The module's type, serial number and machine-readable code have to be legible from its end after it is bolted into a cabinet. Please design the label.

It goes on the end wall of a black moulded plastic case. Measured from the centre of the wall's foot, the flat area is 55 mm wide and 17 mm high, with rounded vertical corners on both sides that the label must not reach. The print needs a field of at least 45 x 8 mm and strong contrast with the case.

The wall can reach 125 °C, and the label stays on for the life of the module. It carries no load. 20,000 a year.

A self-adhesive film is enough, since nothing pulls on it. I choose white polyester, 0.1 mm thick, in a heat-stabilised grade: it contrasts with the black case and keeps its size at 125 °C.

The label is 51 x 10 mm. That holds the 45 x 8 mm print field with a margin all round, and stays 2 mm short of the rounded corners at each end, where a stiff film would lift. Its own corners have a 0.5 mm radius, so there is no sharp point to start peeling.

The plain outline is cut on a steel-rule die.

CAD program (CadQuery, mm):

```python
"""End label, drawn lying flat about its own centre, not in its place on the wall: adhesive face at Z = 0, print face up."""

import cadquery as cq

EDGE_R = 0.5
LABEL_T = 0.1
LABEL_W = 10
END_LABEL_L = 51
width = END_LABEL_L
length = LABEL_W
t = LABEL_T

result = (
    cq.Workplane("XY")
    .rect(width, length)
    .extrude(t)
    .edges("|Z")
    .fillet(EDGE_R)
)
```
